- Holds the bushing from which a hoist's carriage hangs on its rope.
- Sits across an aluminium channel, between side walls 88.9 mm apart, and is fixed to them for good.
- Datum: the bushing's axis, on the channel's centre line, 22 mm below the channel's top. The bushing is 19 mm across and passes through at right angles.
- Behind it runs a sheave, 81 mm across, on the same axis, 0.5 mm away. Nothing may stand out into its path.
- In front, 1.5 mm away, a rope eye of 16.5 mm radius rocks on the bushing.
- The bushing pulls upwards on this part with 5.1 kN.
- Regularly under fresh water.
- 500 a year, one in each hoist.

With a sheave on one face and a rope eye on the other, the part has to be a plain plate, and the only trouble is where to weld it. Beads beside the sheave's widest part would touch the rim.

So I let the plate reach 54 mm below the axis. From 20 mm below it, the round sheave leaves at least 9 mm beside each wall, and 34 mm of 5 mm bead fits on each side. That carries 5,100 / (2 × 34 × 3.5) = 21 MPa.

The plate is 4.76 mm 6061-T6, laser-cut to 88.6 × 76.2 mm, so it slides between the walls with 0.15 mm each side. The 19.5 mm hole lets the bushing through with 0.5 mm of play. The bushing bears on it with 5,100 / (19 × 4.76) = 56 MPa. Above the hole 12 mm of metal is left, up to the channel's top, against the upward pull.

The part in FreeCAD (millimetres):

```python
"""Head plate."""

import FreeCAD as App
import Part
from FreeCAD import Vector

IN = 25.4
SHEET = 4.76
PLATE = 6.35
CARRIAGE_W = 4 * IN
HEAD_DROP = 22
HEAD_H = 3 * IN
WELD_GAP = 0.15
HEAD_HOLE = 19.5
height = HEAD_H
width = CARRIAGE_W - 2 * PLATE - 2 * WELD_GAP

plate = Part.makeBox(SHEET, width, height, Vector(0, -width / 2, HEAD_DROP - height))
hole = Part.makeCylinder(HEAD_HOLE / 2, SHEET + 2, Vector(-1, 0, 0), Vector(1, 0, 0))

result = plate.cut(hole)
Part.show(result)
```
